Top half of a drone's slide-in battery case, which must also lock the pack in and free it under a thumb, with at most 8 N. Axes of the craft, right-handed: x across from the middle, y to the tail, z up, mm.
- Tray: 32.6 wide, y -17 to 71.5, corners 3.2; permanent seam at z 20. Its rear bulkhead, y 41.9, also ends there; behind it the tray's middle is empty but for a post at y 67.8, top z 19.5.
- Bay: roof ribs at z 25. The pack leaves toward +y through the tail wall, inner face y 56.9, opening's upper edge z 25. The pack can lift 0.3. Keys in the lower corners of the bay's mouth reach 2 x 2, at 45°, into the square corners of the pack's outline; they pass the tray's bevelled edges and must stop a pack that is upside down.
- Cell: top z 22.75, swells 1.
- Charger board: top z 18.4; hold it down at (±12.3, -6.75). Lamp at (-3.2, -7.05).
- Front sockets need, from z 18.4: 8.4 x 3.2 at x -6.6; 11.4 x 4.5 at x 5.2.
- 200,000 a year.

The lid's top lies at z 24.7, 0.3 mm under the roof ribs. With a 0.95 mm wall it leaves the cell its 1 mm to swell. Its upper edges are bevelled by only 0.8 mm, so a pack that is upside down butts on the keys 1.2 mm deep, or 0.9 mm if lifted. ABS welds to a tray of the same plastic and is springy enough for a latch, so the latch is part of the moulding.

It is a tongue, 14 mm wide, 1.5 mm thick and 26 mm long, cut free over the empty room and rooted at a bulkhead that meets the tray's. Its barb stands 1.2 mm high, 0.4 mm short of the tail wall, and catches 0.9 mm deep, or 1.2 mm with the pack lifted. By beam bending at 2.0 GPa, a thumb on the ribbed pad frees it with 4.3 to 5.7 N. The tray's post stops it at about 6.4 N, with 28 MPa at the root.

Two pegs end 0.05 mm over the charger board. A 1.6 mm hole shows the lamp, and notches in the front edge clear the sockets.

CAD program (FreeCAD, mm):

```python
"""Battery lid."""

import math

import FreeCAD as App
import Part
from FreeCAD import Vector

WALL = 1.0
TOP_WALL = 1.2
DRAFT = 1.0
SHELL_DRAFT = 1.5
RIB_DRAFT = 0.6
THICK_RIB = 1.35
PARTING_Z = 22
TAIL_Y = 58.2
BOARD_PIN_D = 1.5
PACK_W = 32.6
PACK_Y0 = -17
PACK_Y1 = 71.5
PACK_SEAM_Z = 20
PACK_Z1 = 24.7
PACK_WALL = 0.95
PACK_CORNER, PACK_BEVEL = 3.2, 0.8  # only the lower edges are bevelled enough to pass the keys of the bay
CATCH_PLAY = 0.4
BULKHEADS_Y = (-3.25, 41.9)
LATCH_W = 14
LATCH_T = 1.5
LATCH_ROOT_Y = 43
LATCH_TIP_Y = 69
LATCH_BARB = 1.2
THUMB_RIBS, THUMB_PITCH, THUMB_RIB = 3, 2.5, (1.4, 2.4)
CHARGER_Y = -9.95
CHARGER_Z = 17.6
CHARGER_T = 0.8
CHARGER_HOLES = [(-12.3, 3.2), (12.3, 3.2)]
CHARGE_LAMP_AT, CHARGE_WINDOW_D = (-3.2, 2.9), 1.6
POWER_X = 5.2
POWER_SIZE = (11.4, 6, 4.5)
USB_X, USB_WINDOW = -6.6, (8.4, 3.2)
CHARGER_TOP_Z = CHARGER_Z + CHARGER_T


def lean(height, angle=DRAFT):
    return abs(height) * math.tan(math.radians(angle))


def rectangle(x0, x1, y0, y1, z):
    return Part.makePolygon([Vector(x0, y0, z), Vector(x1, y0, z), Vector(x1, y1, z), Vector(x0, y1, z), Vector(x0, y0, z)])


def block(x0, x1, y0, y1, z0, z1, angle=0):
    """A box that has these sizes at z0 and narrows toward z1."""
    if not angle:
        return Part.makeBox(x1 - x0, y1 - y0, abs(z1 - z0), Vector(x0, y0, min(z0, z1)))
    less = lean(z1 - z0, angle)
    return Part.makeLoft([rectangle(x0, x1, y0, y1, z0),
                          rectangle(x0 + less, x1 - less, y0 + less, y1 - less, z1)], True, True)


def rib(x0, x1, y0, y1, root, tip, angle=RIB_DRAFT):
    """A rib: these sizes at its tip, thicker toward its root."""
    more = lean(tip - root, angle)
    return block(x0 - more, x1 + more, y0 - more, y1 + more, root, tip, angle)


def peg(x, y, d, root, tip, angle=RIB_DRAFT):
    """A boss that hangs from its root: this diameter at its tip, thicker toward its root."""
    return Part.makeCone(d / 2, d / 2 + lean(tip - root, angle), root - tip, Vector(x, y, tip))


def across(profile, x0, x1):
    """A side view (y, z), drawn out from x0 to x1."""
    points = [Vector(x0, y, z) for y, z in profile]
    return Part.Face(Part.makePolygon(points + points[:1])).extrude(Vector(x1 - x0, 0, 0))


def pack_plan(inset, z):
    x = PACK_W / 2 - PACK_CORNER
    y0, y1 = PACK_Y0 + PACK_CORNER, PACK_Y1 - PACK_CORNER
    corners = [(x, y1, 0), (-x, y1, 90), (-x, y0, 180), (x, y0, 270)]
    arcs = [Part.makeCircle(PACK_CORNER - inset, Vector(cx, cy, z), Vector(0, 0, 1), a, a + 90) for cx, cy, a in corners]
    edges = []
    for arc, following in zip(arcs, arcs[1:] + arcs[:1]):
        edges += [arc, Part.makeLine(arc.Vertexes[-1].Point, following.Vertexes[0].Point)]
    return Part.Wire(edges)


def pack_skin(z, inset):
    """A drafted form whose far edge is chamfered; the chamfer of an inset form keeps the wall even."""
    top = z - inset
    bevel = PACK_BEVEL - inset * (2 - math.sqrt(2))
    bevel_z = top - bevel * math.cos(math.radians(DRAFT))
    return Part.makeLoft([pack_plan(inset, PACK_SEAM_Z),
                          pack_plan(inset + lean(bevel_z - PACK_SEAM_Z), bevel_z),
                          pack_plan(inset + lean(top - PACK_SEAM_Z) + bevel, top)], True, True)


def pack_windows():
    return [block(x - w / 2, x + w / 2, PACK_Y0 - 1, PACK_Y0 + 1.5, CHARGER_TOP_Z - 0.2, CHARGER_TOP_Z + h)
            for x, w, h in ((USB_X, *USB_WINDOW), (POWER_X, POWER_SIZE[0] + 0.4, POWER_SIZE[2] + 0.1))]


def bulkhead(y, root):
    return rib(-PACK_W, PACK_W, y - THICK_RIB / 2, y + THICK_RIB / 2, root, PACK_SEAM_Z)


def thumb_ribs_y():
    return [LATCH_TIP_Y - THUMB_RIB[0] / 2 - k * THUMB_PITCH for k in range(THUMB_RIBS)]


def make_battery_lid():
    """The latch is rooted in the rear bulkhead, and dips into the empty room behind it. 4.3 to 5.7 N free it."""
    catch_y = TAIL_Y - TOP_WALL - lean(PACK_Z1 + LATCH_BARB - PARTING_Z, SHELL_DRAFT) - CATCH_PLAY
    wall = bulkhead(BULKHEADS_Y[1], PACK_Z1).common(pack_skin(PACK_Z1, PACK_WALL / 2))

    lid = pack_skin(PACK_Z1, 0).cut(pack_skin(PACK_Z1, PACK_WALL))
    for window in pack_windows():
        lid = lid.cut(window)
    lid = lid.fuse(wall)
    for x, y in CHARGER_HOLES:  # these hold the board down
        lid = lid.fuse(peg(x, CHARGER_Y + y, BOARD_PIN_D + 0.7, PACK_Z1 - PACK_WALL / 2, CHARGER_TOP_Z + 0.05))
    lid = lid.removeSplitter()

    lid = lid.cut(block(-LATCH_W / 2 - WALL, LATCH_W / 2 + WALL, LATCH_ROOT_Y, LATCH_TIP_Y + WALL, PACK_Z1, PACK_Z1 - PACK_WALL))
    lid = lid.cut(Part.makeCylinder(CHARGE_WINDOW_D / 2, PACK_WALL,
                                    Vector(CHARGE_LAMP_AT[0], CHARGER_Y + CHARGE_LAMP_AT[1], PACK_Z1 - PACK_WALL)))

    lid = lid.fuse(block(-LATCH_W / 2, LATCH_W / 2, BULKHEADS_Y[1], LATCH_TIP_Y, PACK_Z1, PACK_Z1 - LATCH_T)).removeSplitter()
    barb = [(catch_y - 4.5, PACK_Z1), (catch_y, PACK_Z1), (catch_y, PACK_Z1 + LATCH_BARB), (catch_y - 0.5, PACK_Z1 + LATCH_BARB)]
    lid = lid.fuse(across(barb, 1 - LATCH_W / 2, LATCH_W / 2 - 1))
    for y in thumb_ribs_y():
        lid = lid.fuse(block(-LATCH_W / 2, LATCH_W / 2, y - THUMB_RIB[0] / 2, y + THUMB_RIB[0] / 2, PACK_Z1, PACK_Z1 + THUMB_RIB[1], 5))
    return lid.removeSplitter()


result = make_battery_lid()
Part.show(result)
```
